The spindle takes a door handle's turn into a switch's drive. Depths are from the mounting plate, in mm.

- Handle shaft: 10 square, corners chamfered 1.5, keyed on its lower side in Off. It enters from the front and must be clamped.
- Hub screw: M2.5 × 5 with a 0.5 thick washer, from the front, 9.8 below the axis in Off.
- Lid: face at 79; bearing 16.2 diameter, back to 71.7.
- Index cam: behind the lid, depths 62.2 to 71.5; turns with the spindle.
- Crank: 55 to 62, bores 7.1; turns freely on the spindle and must stay on it.
- Pinion: 7 diameter blind bore, from 53.7 back to 43; turns freely.
- Padlock bolt: 5.5 diameter, 12.8 right of the axis. It may pass the spindle into the lid only in Off.
- Positions: Off, On 90° clockwise, Test 45° the other way, to be shown at the front.
- Room: a raised bay on the lid starts 16.4 above the axis.
- Torque: 10 N m.
- Yearly: 20,000.

Socket, bearing, cam drive and arbor lie on one axis and shrink toward the back, which suits a die casting. I cast the spindle in zinc with the socket cored, then turn the groove for the E-clip, which a die drawn along the axis can't form, and drill and tap it.

The socket is 10.4 mm square at its mouth and 19.5 mm deep, with a groove for the key. A 16 mm journal leaves at least 1.5 mm of metal round it. A lobe below the socket gives the M4 clamp screw 8 mm of length, and carries an M2.5 thread in its face.

The cam sits on an 11 mm seat with flats 8.4 mm apart. Counting only the 8.4 mm circle with its 4.5 mm core hole, 10 N m gives about 94 MPa in shear. Behind it a 7 mm arbor carries the crank, kept on by an E-clip in a groove, and ends in the pinion.

The 25 mm flange has one notch for the padlock bolt, and a pointer. Outside Off the flange overlaps the bolt by 12.5 − 10.05 = 2.45 mm, and it still clears the bay. A 21.4 mm flange would overlap by only 10.7 − 10.05 = 0.65 mm. The bearing's play would take 0.1 mm of that and a 0.5 mm chamfer on the bolt nearly all the rest, so the bolt might be forced past in On.

The part in FreeCAD (millimetres):

```python
"""Spindle."""

import math

import FreeCAD as App
import Part
from FreeCAD import Vector

DRAFT = 0.5
PLAY = 0.2
LID_FRONT = 79
LOCK_X = 12.8
LOCK_D = 6
HUB_FRONT, HUB_D, HUB_FLATS, SOCKET, SOCKET_FLOOR, SOCKET_GROOVE = 93.5, 18, 16.5, 10.4, 74, (-2.5, 2.5, -6, 0)
LOBE_AT, LOBE_D, FLANGE_D, FLANGE, SET_SCREW_DEPTH = 9.8, 8.4, 25, 1.5, 83.5
POINTER = [(6, -8.8), (1, -16)]
JOURNAL_D, CAM_SEAT_D, CAM_FLATS, CORE_D, CORE_END = 16, 11, 8.4, 4.5, 62.5
ARBOR_D = 7
ARBOR_END = 44
CIRCLIP_BORE = 6
CIRCLIP_D = 12
CIRCLIP = 0.7
TOGGLE_DEPTH = 58.5
CRANK_PLATE = 2.5
CRANK_GAP = 2
CRANK_HALF = CRANK_GAP / 2 + CRANK_PLATE + PLAY
CIRCLIP_AT = TOGGLE_DEPTH - CRANK_HALF - CIRCLIP
CAM_FRONT = 71.5


def about_y(points):
    """Counterclockwise outline from its right half, given from top to bottom."""
    return [*[(-x, y) for x, y in points], *reversed(points)]


def inset(points, distance):
    """The counterclockwise outline with every side moved inwards."""
    corners = [Vector(x, y, 0) for x, y in points]
    normals = []
    for i, corner in enumerate(corners):
        side = corners[(i + 1) % len(corners)] - corner
        side.normalize()
        normals.append(Vector(-side.y, side.x, 0))
    moved = []
    for i, corner in enumerate(corners):
        before, after = normals[i - 1], normals[i]
        p = corner + (before + after) * (distance / (1 + before.dot(after)))
        moved.append((p.x, p.y))
    return moved


def prism(points, start, end, angle=DRAFT):
    """The outline extruded along Z from start to end, narrowing by the draft angle."""
    narrowing = abs(end - start) * math.tan(math.radians(angle))
    wires = []
    for outline, z in ((points, start), (inset(points, narrowing), end)):
        corners = [Vector(x, y, z) for x, y in outline]
        wires.append(Part.makePolygon(corners + corners[:1]))
    return Part.makeLoft(wires, True, True)


def disc(diameter, start, end, angle=DRAFT, x=0, y=0):
    """A round boss or core along Z from start to end, narrowing by the draft angle."""
    height = abs(end - start)
    radius = diameter / 2
    direction = Vector(0, 0, 1 if end > start else -1)
    return Part.makeCone(radius, radius - height * math.tan(math.radians(angle)), height, Vector(x, y, start), direction)


def cam_seat(start, end):
    flats = about_y([(CAM_FLATS / 2, CAM_SEAT_D), (CAM_FLATS / 2, -CAM_SEAT_D)])
    return disc(CAM_SEAT_D, start, end).common(prism(flats, start, end))


def socket_core():
    half = SOCKET / 2
    groove_x, groove_y = SOCKET_GROOVE[1], SOCKET_GROOVE[2]
    socket = about_y([
        (half - 1.3, half),
        (half, half - 1.3),
        (half, -half + 1.3),
        (half - 1.3, -half),
        (groove_x, -half),
        (groove_x, groove_y),
    ])
    return [prism(socket, HUB_FRONT, SOCKET_FLOOR), disc(CORE_D, SOCKET_FLOOR, CORE_END, 2)]


tapped = True

base = LID_FRONT + PLAY
hub_flats = about_y([(HUB_FLATS / 2, HUB_FLATS / 2), (HUB_FLATS / 2, -HUB_FLATS / 2)])
hub = disc(HUB_D, base, HUB_FRONT, 0.8).common(prism(hub_flats, base, HUB_FRONT, 0.8))

spindle = disc(FLANGE_D, base, base + FLANGE, 2)
for boss in (
    prism(about_y(POINTER), base, base + FLANGE, 2),
    hub,
    disc(LOBE_D, base, HUB_FRONT, 0.8, y=-LOBE_AT),
    disc(JOURNAL_D, base, CAM_FRONT),
    cam_seat(CAM_FRONT, TOGGLE_DEPTH + CRANK_HALF),
    disc(ARBOR_D, TOGGLE_DEPTH + CRANK_HALF, ARBOR_END),
):
    spindle = spindle.fuse(boss).removeSplitter()
spindle = spindle.makeChamfer(1, [e for e in spindle.Edges if e.CenterOfMass.z < ARBOR_END + 0.01])

circlip_at = Vector(0, 0, CIRCLIP_AT)
circlip = Part.makeCylinder(CIRCLIP_D / 2, CIRCLIP + 0.05, circlip_at)
circlip = circlip.cut(Part.makeCylinder(CIRCLIP_BORE / 2, CIRCLIP + 0.05, circlip_at))
pockets = [circlip, disc(LOCK_D + PLAY, base + FLANGE, base, 2, x=LOCK_X), *socket_core()]
if tapped:
    lobe_front = Vector(0, -LOBE_AT, HUB_FRONT)
    pockets.append(Part.makeCylinder(2.05 / 2, 6.3, lobe_front, Vector(0, 0, -1)))
    pockets.append(Part.makeCylinder(2.5 / 2, 5.4, lobe_front, Vector(0, 0, -1)))
    pockets.append(Part.makeCylinder(4 / 2, LOBE_AT + LOBE_D, Vector(0, 0, SET_SCREW_DEPTH), Vector(0, -1, 0)))
for pocket in pockets:
    spindle = spindle.cut(pocket)

result = spindle.removeSplitter()
Part.show(result)
```
